The high-voltage port of our ion pump leaves the vessel sideways and then turns straight down, so that the cable plugs in from below. This part is the downward leg.

Take the point where the two axes cross as datum. It lies 18.5 mm outside the vessel's end wall. The level leg is a round tube, 19 mm outside with a 16 mm bore, and meets this part there at 90°. Below, a flange has a socket 19.4 mm across and 4 mm deep, whose floor is 32.5 mm under the datum.

On the axis inside hang a connector, 8 mm across, and a 7 mm rod, both at −7 kV. They need at least 3 mm of clear vacuum all round.

Outside is air at 1 bar, inside ultra-high vacuum, and the whole is baked at 350 °C. Both joints must be leak-tight for good. We need 400 a year.

There isn't room for a bent tube: at a usual 1.5 diameters the bend's radius would be 28.5 mm, and the axis is only 18.5 mm from the wall. So the corner is a mitre, and this leg is a piece of stock 304L tube, sawn at 45° at the top and square at the bottom.

The tube is 19 × 1.5 mm, the same section as the level leg. The two cut faces therefore match all round, and can be welded right through from outside.

The 16 mm bore leaves 4 mm round the connector and 4.5 mm round the rod. The air puts only 0.1 × 19 / (2 × 1.5) = 0.6 MPa into the wall.

Along its axis the leg measures 32.5 mm, from the middle of the mitre to the floor of the flange's socket. The socket leaves 0.2 mm of play all round, so raw tube fits without turning. The material can be welded to its neighbours and bears the bake.

The model, in build123d:

```python
"""Port drop, drawn upside down: the origin is the datum, z points down to the flange and x toward the vessel."""

from collections import namedtuple
from build123d import *

CF = namedtuple("CF", "outside thick recess knife circle bolts screw hole")
CF16 = CF(34, 7.5, 21.4, 18.3, 27, 6, 4, 4.4)  # at the feedthrough
PORT_Z = 100
PORT_D = 19
PORT_WALL = 1.5
PORT_SOCKET = 4
LEAD_Z = 136
PORT_DROP = LEAD_Z - (PORT_Z + CF16.thick - PORT_SOCKET)


def tube(outside, wall, length):
    with BuildPart() as piece:
        with BuildSketch():
            Circle(outside / 2)
            Circle(outside / 2 - wall, mode=Mode.SUBTRACT)
        extrude(amount=length)
    return piece.part


length = PORT_DROP

with BuildPart() as leg:
    with Locations((0, 0, -PORT_D)):
        add(tube(PORT_D, PORT_WALL, length + PORT_D))
    split(bisect_by=Plane((0, 0, 0), z_dir=(-1, 0, 1)))

result = leg.part
```
